This piece holds the gearmotor that drives a lead screw through a toothed belt, inside a welding robot's body. Datum: the motor's axis with the belt tight; x points away from the screw, z up.

- Lead screw axis at (−79.2, 28.0), 84 mm from the motor.
- Motor: 36 mm diameter, pilot boss 22 mm, four M3 threads 7 mm deep on a 28 mm circle, at 45° to x.
- It is carried on the ends of two 10 mm pillars, tapped M5, at (−17.2, 28.0) and (−21.2, −15.0).
- To fit the belt, the motor must move 5.5 mm straight toward the screw; to tighten it, 1 mm away.
- Torque is 0.2 N m on a pulley of 11.5 mm radius.
- Keep clear of the floor 23.5 mm below the axis and of a 16 mm rod at (26.8, 28.0).
- A slide 32 mm wide and high runs along that rod, on the motor's side of the plate, and stops 8 mm past the pillars' ends. Its lower edge next to the motor has a rebate of 5 × 5 mm, which lets it pass the motor.
- 30 a year.

The belt is endless and its pulleys have flanges, so the motor has to slide. I let the whole plate slide on its pillars and keep the motor's own holes round, so the motor can't twist on the plate. Two slots 5.5 mm wide run along the belt line, which slopes 19.5°, and give the 5.5 mm in and 1 mm out.

The working belt pull is only 0.2 / 0.0115 = 17 N. Flat 6061, 5 mm thick, is ample, and it leaves 5 mm of a 10 mm long M3 screw in the motor's 7 mm threads. Laser cutting suits a flat outline with slots; the four small screw holes are drilled afterwards.

The 22.25 mm bore centres the motor on its boss. The upper corner on the far side is cut off at a slant, which keeps it about 7 mm from the rod. The slide on the rod still overlaps that corner in side view, but stops 8 − 5 = 3 mm short of the plate's face, so the plate can't grow much thicker. The bottom edge is 22.5 mm below the axis and stays off the floor through the whole slide.

The model, in CadQuery:

```python
"""Motor plate.

Drawn in the robot body's coordinates: x from the body's front edge, z up from its underside. The motor's axis, with the
belt tight, is at x = 236.2, z = 25.0; the pillars end at y = 0 and the motor sits on the face at y = 5.
"""

import math
import cadquery as cq

CLEAR = {2.5: 2.9, 3: 3.4, 4: 4.5, 5: 5.5, 6: 6.6, 8: 9, 10: 11}


def sin(a):
    return math.sin(math.radians(a))


def cos(a):
    return math.cos(math.radians(a))


Y_AXIS_Z = 53
Y_SCREW_X = 157
PULLEY_TEETH = 24
BELT_TEETH = 80
BELT_PITCH = 3
BELT_CENTRES = (BELT_TEETH - PULLEY_TEETH) * BELT_PITCH / 2
Y_BELT_SLOPE = -19.5
BELT_SLACK, BELT_TAKE_UP = 5.5, 1  # a motor slides so far toward its screw to let the belt over the flanges, and so far away to tighten it
Y_MOTOR = (Y_SCREW_X + BELT_CENTRES * cos(Y_BELT_SLOPE), Y_AXIS_Z + BELT_CENTRES * sin(Y_BELT_SLOPE))
PILLARS = [(219, 53), (215, 10)]
MOTOR_PLATE_T = 5
MOTOR_BOSS = 22
MOTOR_PCD = 28


def circle(pcd, count, start=0, about=(0, 0)):
    return [(about[0] + pcd / 2 * cos(start + 360 * k / count), about[1] + pcd / 2 * sin(start + 360 * k / count)) for k in range(count)]


Y_MOTOR_SCREWS = circle(MOTOR_PCD, 4, 45, Y_MOTOR)


def belt_slots(screws, slope):
    """The middles of the slots in which a motor's plate slides along its belt."""
    s = (BELT_SLACK - BELT_TAKE_UP) / 2
    return [(x + s * cos(slope), z + s * sin(slope)) for x, z in screws]


result = (
    cq.Workplane("XZ", origin=(0, MOTOR_PLATE_T, 0))
    .polyline([(206, 2.5), (256, 2.5), (256, 38), (234, 61), (210, 61)])
    .close()
    .extrude(MOTOR_PLATE_T)
    .edges("|Y")
    .fillet(3)
    .pushPoints([Y_MOTOR])
    .circle((MOTOR_BOSS + 0.25) / 2)
    .cutBlind(MOTOR_PLATE_T)
    .pushPoints(Y_MOTOR_SCREWS)
    .circle(CLEAR[3] / 2)
    .cutBlind(MOTOR_PLATE_T)
    .pushPoints(belt_slots(PILLARS, Y_BELT_SLOPE))
    .slot2D(BELT_SLACK + BELT_TAKE_UP + CLEAR[5], CLEAR[5], Y_BELT_SLOPE)
    .cutBlind(MOTOR_PLATE_T)
)
```
